Soft stop for the return stroke of a 6 mm air cylinder; 10,000 a year. It sits on the rear cap, and heights are from the cap's face.

- The cap has a button: a neck of 2 mm diameter up to 0.65 mm, then a catch of 2.6 mm with a square underside, tapering to its top at 1 mm. The part is pushed on over it and must hold without glue.
- The piston lands with a flat face 5.5 mm across, and should stop at 1.5 mm.
- It brings 0.005 J with the air still pushing, 85 N at the peak. It must never hit the button.
- The housing round the part is 6.3 mm in diameter up to 1.3 mm, then narrows to 6.15 mm at 1.5 mm. Air enters from the side, between 0.1 and 1.1 mm, and must then reach the whole piston face, even at 2 bar.
- Grease is present. Life: 5 million strokes.

To snap over a 2.6 mm catch and then cushion a piston, the part has to be elastic, so it is a ring moulded in TPU.

An inner lip, 2 mm in diameter and 0.6 mm high, fits round the button's neck and catches 0.3 mm deep under its edge. Above the lip the hole widens to 2.8 mm and clears the catch. The hole only steps, so the mould needs no undercut.

The ring is 1.5 mm thick, which puts its face 0.5 mm above the button. I expect the blow to squeeze it by about 0.3 mm, to be tested, and that keeps the piston off the metal.

The outside is 5.3 mm and leaves a 0.5 mm ring of room for the air, or 0.4 mm at the top, where the housing narrows. Four notches, 0.8 mm wide and 0.2 mm deep, carry it in under the piston. About 12 mm² of face is left, or 7 MPa at 85 N.

The part in FreeCAD (millimetres):

```python
"""Rear buffer."""

import FreeCAD as App
import Part
from FreeCAD import Vector

EDGE = 0.1  # chamfer of the two edges at the cap's face
REAR_BUFFER_D, REAR_BUFFER_BORE, REAR_BUFFER_THICK = 5.3, 2.8, 1.5  # the air passes round it
BUFFER_LIP_D, BUFFER_LIP = 2, 0.6  # the inner lip, which catches under the edge of the cap's button
NOTCHES, NOTCH_WIDTH, NOTCH_DEPTH = 4, 0.8, 0.2

outside_d = REAR_BUFFER_D
bore = REAR_BUFFER_BORE
thick = REAR_BUFFER_THICK
lip_d = BUFFER_LIP_D

profile = Part.makePolygon([
    Vector(lip_d / 2 + EDGE, 0, 0),
    Vector(outside_d / 2 - EDGE, 0, 0),
    Vector(outside_d / 2, 0, EDGE),
    Vector(outside_d / 2, 0, thick),
    Vector(bore / 2, 0, thick),
    Vector(bore / 2, 0, BUFFER_LIP),
    Vector(lip_d / 2, 0, BUFFER_LIP),
    Vector(lip_d / 2, 0, EDGE),
    Vector(lip_d / 2 + EDGE, 0, 0),
])
buffer = Part.Face(profile).revolve(Vector(0, 0, 0), Vector(0, 0, 1), 360)

notch = Part.makeBox(
    outside_d - bore, NOTCH_WIDTH, NOTCH_DEPTH,
    Vector((outside_d + bore) / 4 - (outside_d - bore) / 2, -NOTCH_WIDTH / 2, thick - NOTCH_DEPTH),
)
for i in range(NOTCHES):
    angle = 180 / NOTCHES + i * 360 / NOTCHES
    buffer = buffer.cut(notch.rotated(Vector(0, 0, 0), Vector(0, 0, 1), angle))

result = buffer
Part.show(result)
```
